- This part closes the back of a fan tray, leads it into its bay and carries its plug. 50,000 a year.
- Datum: the fan's outlet face and axis; distances run rearward.
- Fan: 40 mm square, 37 mm outlet. Four M3 screws on a 32 mm square come through it, end 4.9 mm behind it and need their threads here.
- A lamp's two leads come out of a tunnel in the fan's frame, 3 mm wide, 11.2 mm right of the axis (seen from the front) and 17.85 mm below it.
- Plug: rests on a flat surface 19.5 mm below the axis, and is held by two self-clinching standoffs for a 4.22 mm hole, 23.6 mm behind the fan and 15.3 mm each side of the centre. Its face is 30.4 mm behind the fan.
- Plugging in pushes on it with 40 N.
- Bay: 42.1 x 40.9 mm, free for 43 mm behind the fan. This end enters first, guided by hand.

A plate on the fan with a long tail folded from its lower edge carries the plug without a second part. It is 0.8 mm galvanised DX51D from a progressive die.

The M3 screws need more than 0.8 mm of thread, so each hole has a drawn collar 1 mm high, for 1.8 mm in all. Its wall is only 0.4 mm; I estimate that it strips at about 1 N m, so the screws get 0.5 at most.

This end has to find the bay. The side flanges lean inward by 10° and the top one by 20°, and the tail narrows from 41 to 37 mm over its last 10 mm.

The tail ends 33.4 mm behind the fan, 3 mm past the plug's face, and so shields it. It is flat, and that is its weakness: 30 N on the tip gives about 30 x 32 / 3.95 = 240 MPa at the root, near yield. In the bay it has the floor under it. A 4 mm notch clears the leads.

The part in FreeCAD (millimetres):

```python
"""Rear bracket. y = 0 is the tray's front, 51.6 mm ahead of the fan's outlet face, and y runs rearward.
x (to the right, seen from the front) and z (up) count from the fan's axis."""

import math
import FreeCAD as App
import Part
from FreeCAD import Vector

HALF_W, HALF_H = 20.9, 20.3  # over the brackets' flanges
FAN_Y = 23.6  # the fan's inlet face
M3 = 3
BRACKET_COLLAR = 1
FAN = 40
FAN_L = 28
FAN_HOLES = 32
TUNNEL_AT = (11.2, 17.85)
TUNNEL = (3, 1.9)
SHEET_T, SHEET_R = 0.8, 0.65
OPENING_R, EAR_X, RELIEF_X, RELIEF_W = 19, 20, 18.9, 1.2
OPENING_FLATS = (35.6, 34.4)
GAP_W = TUNNEL[0] + 1  # wider than the fan's tunnel, so that the lamp's leads touch no cut edge
REAR_Y = FAN_Y + FAN_L
RAIL_Y, RAIL_TOP, RAIL_LOW, EAR_R = 56, 12.6, -18, 4
BROW_X, BROW_Y, BROW_RELIEF_Z = 13.3, 55.3, 18.4
RAIL_BEND, BROW_BEND, RAIL_R = 100, 110, 0.8  # bent past square, so that they lead into the bay
VENT_Y, VENT_X, VENT_TOP, VENT_LOW = 53.3, 7.7, 7.7, -12.9  # slots along the bends
TAIL_X, TAIL_TAPER_Y, TAIL_END_X, TAIL_Y, TAIL_R = 20.5, 75, 18.5, 85, 2
POST_X = 15.3
POST_Y = 75.2
POST_HOLE = 4.22

BACK = Vector(0, 1, 0)


def folded(path, t, r):
    """The section of a bent sheet, from its middle line (tip, corner, end) and inside radius."""
    tip, corner, end = path
    u, v = (tip - corner).normalize(), (end - corner).normalize()
    half = u.getAngle(v) / 2
    reach = (r + t / 2) / math.tan(half)  # from the corner to the ends of the bend
    start, stop = corner + u * reach, corner + v * reach
    a = (v - u * u.dot(v)).normalize() * (t / 2)  # half the sheet, towards the inside of the bend
    b = (u - v * u.dot(v)).normalize() * (t / 2)
    w = (u + v).normalize()
    centre = corner + w * ((r + t / 2) / math.sin(half))
    outline = [
        Part.LineSegment(tip - a, start - a),
        Part.Arc(start - a, centre - w * (r + t), stop - b),
        Part.LineSegment(stop - b, end - b),
        Part.LineSegment(end - b, end + b),
        Part.LineSegment(end + b, stop + b),
        Part.Arc(stop + b, centre - w * r, start + a),
        Part.LineSegment(start + a, tip + a),
        Part.LineSegment(tip + a, tip - a),
    ]
    return Part.Face(Part.Wire([c.toShape() for c in outline]))


def span(u0, u1, v0, v1, depth=SHEET_T):
    """A block between two pairs of edges, from the fan's rear face backwards."""
    return Part.makeBox(abs(u1 - u0), depth, abs(v1 - v0), Vector(min(u0, u1), REAR_Y, min(v0, v1)))


def air_opening(depth):
    """The fan's opening, with a notch for the lamp's leads."""
    w, h = OPENING_FLATS
    return (
        Part.makeCylinder(OPENING_R, depth, Vector(0, REAR_Y, 0), BACK)
        .common(span(-w / 2, w / 2, -h / 2, h / 2, depth))
        .fuse(span(TUNNEL_AT[0] - GAP_W / 2, TUNNEL_AT[0] + GAP_W / 2, -HALF_H - 1, 0, depth))
    )


def leaning(half, end, angle):
    """The middle line of a flange of the rear bracket that is bent past square, as (y, across), from its tip to the middle of the plate."""
    plate = REAR_Y + SHEET_T / 2
    corner = half - SHEET_T - SHEET_R + (SHEET_R + SHEET_T / 2) * math.tan(math.radians(angle / 2))
    return [(end, corner - slope(end - plate, angle - 90)), (plate, corner), (plate, 0)]


def slope(length, draft):
    return length * math.tan(math.radians(draft))


t, plate, z = SHEET_T, REAR_Y + SHEET_T / 2, HALF_H - SHEET_T / 2

rail = folded(
    [Vector(across, y, RAIL_LOW) for y, across in leaning(HALF_W, RAIL_Y, RAIL_BEND)], t, SHEET_R
).extrude(Vector(0, 0, RAIL_TOP - RAIL_LOW))
brow = folded(
    [Vector(-BROW_X, y, across) for y, across in leaning(HALF_H, BROW_Y, BROW_BEND)], t, SHEET_R
).extrude(Vector(2 * BROW_X, 0, 0))
tail = folded(
    [Vector(-TAIL_X, TAIL_Y, -z), Vector(-TAIL_X, plate, -z), Vector(-TAIL_X, plate, RAIL_LOW - t)], t, SHEET_R
).extrude(Vector(2 * TAIL_X, 0, 0))

plan = Part.Face(Part.makePolygon([
    Vector(-TAIL_X, 0, 0),
    Vector(TAIL_X, 0, 0),
    Vector(TAIL_X, TAIL_TAPER_Y, 0),
    Vector(TAIL_END_X, TAIL_Y, 0),
    Vector(-TAIL_END_X, TAIL_Y, 0),
    Vector(-TAIL_X, TAIL_TAPER_Y, 0),
    Vector(-TAIL_X, 0, 0),
])).extrude(Vector(0, 0, -HALF_H))
plan = plan.makeFillet(TAIL_R, [
    e for e in plan.Edges
    if e.CenterOfMass.y > TAIL_Y - 0.01 and abs(e.CenterOfMass.x) > TAIL_END_X - 0.01
])
posts = [
    Part.makeCylinder(POST_HOLE / 2, HALF_H + 1, Vector(x, POST_Y, 0), Vector(0, 0, -1))
    for x in (-POST_X, POST_X)
]

ears = span(-EAR_X, EAR_X, RAIL_TOP + RELIEF_W, FAN / 2)
ears = ears.makeFillet(EAR_R, [
    e for e in ears.Edges
    if e.CenterOfMass.z > FAN / 2 - 0.01 and abs(e.CenterOfMass.x) > EAR_X - 0.01
])
ears = ears.cut(span(-BROW_X - RELIEF_W, BROW_X + RELIEF_W, BROW_RELIEF_Z, FAN / 2 + 1))
ears = ears.fuse(span(-RELIEF_X, RELIEF_X, RAIL_LOW - t, RAIL_TOP + RELIEF_W))

bracket = (
    tail.common(plan)
    .cut(posts)
    .fuse(ears)
    .fuse(rail)
    .fuse(rail.mirror(Vector(0, 0, 0), Vector(1, 0, 0)))
    .fuse(brow)
    .removeSplitter()
)
# the corners of the flanges' tips
bracket = bracket.makeFillet(RAIL_R, [
    e for e in bracket.Edges
    if BROW_Y - 0.01 < e.CenterOfMass.y < RAIL_Y + 0.01 and abs(e.Length - t) < 0.01
])

depth = VENT_Y - REAR_Y
bracket = bracket.cut(air_opening(depth))
for side in (-1, 1):
    bracket = bracket.cut(span(side * RELIEF_X, side * (HALF_W + 1), VENT_LOW, VENT_TOP, depth))
bracket = bracket.cut(span(-VENT_X, VENT_X, BROW_RELIEF_Z, HALF_H + 1, depth))

pitch = (-FAN_HOLES / 2, FAN_HOLES / 2)
collars = [
    Part.makeCylinder((M3 + t) / 2, BRACKET_COLLAR, Vector(u, REAR_Y + t, v), BACK)
    for u in pitch for v in pitch
]
holes = [
    Part.makeCylinder(M3 / 2, t + BRACKET_COLLAR, Vector(u, REAR_Y, v), BACK)
    for u in pitch for v in pitch
]

result = bracket.multiFuse(collars).cut(holes).removeSplitter()
Part.show(result)
```
